A motor hangs on the floor of an aluminium belt housing by four M3 screws. It slides to tension the belt, and this part goes between the screw heads and the floor. The datum is the motor's axis, y up.

- Screws at (±15.5, ±15.5), in upright slots 3.4 mm wide. The motor moves 1 mm up and 5 mm down from nominal, and the part moves with it.
- The heads must not sink into the slots' edges.
- Walls inside the housing: x = ±19, and y = 20 at nominal. A boss 8 mm wide hangs from the top wall down to y = 13.
- The pulley's hub, 12 mm across, passes through. Its 21.5 mm flange starts 4 mm above the floor. A hex key must reach the hub's set screw at the part's own level.
- To set the belt, a gauge's hook pulls upward with 60 N plus the motor's weight. It reaches in between the belt's two runs.
- 500 a year.

An M3 head spans a 3.4 mm slot with only about 1 mm on each side, and in aluminium it would dig in. A steel plate over all four slots spreads that load. Flat but for one tab, it is laser-cut from 1.5 mm DC01, bent once and zinc plated.

The flat part's outline is 37 x 50 mm, which leaves 0.5 mm to each side wall. Its top edge is at y = 18.5, so it can rise the full 1 mm. A gap 23 mm wide, open at the top, makes it a fork. The boss, the hub and the hex key all have their room there, down to y = −22.

The bridge below carries a 4 mm eye on the centre line, between the belt's runs, so a pull there runs straight along the slots. In the flat bridge the hook would get no safe hold: the plate lies on the solid floor, so the tip would enter only 1.5 mm and could not turn behind the steel. The eye is therefore in a tab 12 mm wide, bent up from the bridge's lower edge to 12 mm above the floor, with the eye's centre at 7 mm and open room behind it for the tip. With about 10 N for the motor, 70 N at the eye's upper edge bends the tab's foot to about 130 MPa; DC01 yields at 140 MPa or more. The tab clears the belt's runs, 16 mm apart, by 2 mm on each side, and the cover, 14 mm above the floor, by 2 mm. Its upper corners are rounded, since the belt is slipped on past them. The screw holes are 3.4 mm.

The model, in CadQuery:

```python
"""Motor plate."""

import math

import cadquery as cq

CLEAR = {2: 2.4, 2.5: 2.9, 3: 3.4, 4: 4.5, 5: 5.5}


def four(x, y):
    return [(x, y), (-x, y), (-x, -y), (x, -y)]


MOTOR_PLATE_W, MOTOR_PLATE_H, MOTOR_PLATE_T, MOTOR_PLATE_R, MOTOR_PLATE_GAP, KEY_ROOM, EYE_D = 37, 50, 1.5, 3, 23, 22, 4
TAB_W, TAB_H, TAB_BEND, EYE_UP = 12, 12, 1, 7  # both heights are from the floor; the bend is its inner radius
BRIDGE_EDGE = MOTOR_PLATE_W / 2 - MOTOR_PLATE_H
TAB_AT = BRIDGE_EDGE - TAB_BEND - MOTOR_PLATE_T  # the tab's lower face
TIE_AT = 31 / 2  # NEMA 17
TIES = four(TIE_AT, TIE_AT)


def motor_plate_fork():
    """A fork that covers the motor's slots, and leaves room for the key of the pulley's set screw."""
    gap = cq.Workplane("XY", origin=(0, -KEY_ROOM, 0)).box(
        MOTOR_PLATE_GAP, MOTOR_PLATE_H, MOTOR_PLATE_T, centered=(True, False, False)
    )
    return (
        cq.Workplane("XY", origin=(0, BRIDGE_EDGE, 0))
        .box(MOTOR_PLATE_W, MOTOR_PLATE_H, MOTOR_PLATE_T, centered=(True, False, False))
        .cut(gap)
        .edges("|Z")
        .fillet(MOTOR_PLATE_R)
        .faces(">Z")
        .workplane(origin=(0, 0, 0))
        .pushPoints(TIES)
        .hole(CLEAR[3])
    )


def motor_plate_tab():
    """The tab from the side; it holds the eye off the floor, so that the tension gauge's hook can turn behind it."""
    y, z = BRIDGE_EDGE, MOTOR_PLATE_T + TAB_BEND  # the bend's centre
    outer = (TAB_BEND + MOTOR_PLATE_T) * math.sqrt(0.5)
    inner = TAB_BEND * math.sqrt(0.5)
    return (
        cq.Workplane("YZ")
        .moveTo(TAB_AT, TAB_H)
        .lineTo(TAB_AT, z)
        .threePointArc((y - outer, z - outer), (y, 0))
        .lineTo(y, MOTOR_PLATE_T)
        .threePointArc((y - inner, z - inner), (y - TAB_BEND, z))
        .lineTo(TAB_AT + MOTOR_PLATE_T, TAB_H)
        .close()
        .extrude(TAB_W / 2, both=True)
        .edges("|Y and >Z")
        .fillet(MOTOR_PLATE_R)  # the belt is slipped on past these corners
    )


eye = (
    cq.Workplane("XZ", origin=(0, TAB_AT + MOTOR_PLATE_T / 2, EYE_UP))
    .circle(EYE_D / 2)
    .extrude(MOTOR_PLATE_T, both=True)
)

result = motor_plate_fork().union(motor_plate_tab()).cut(eye)
```
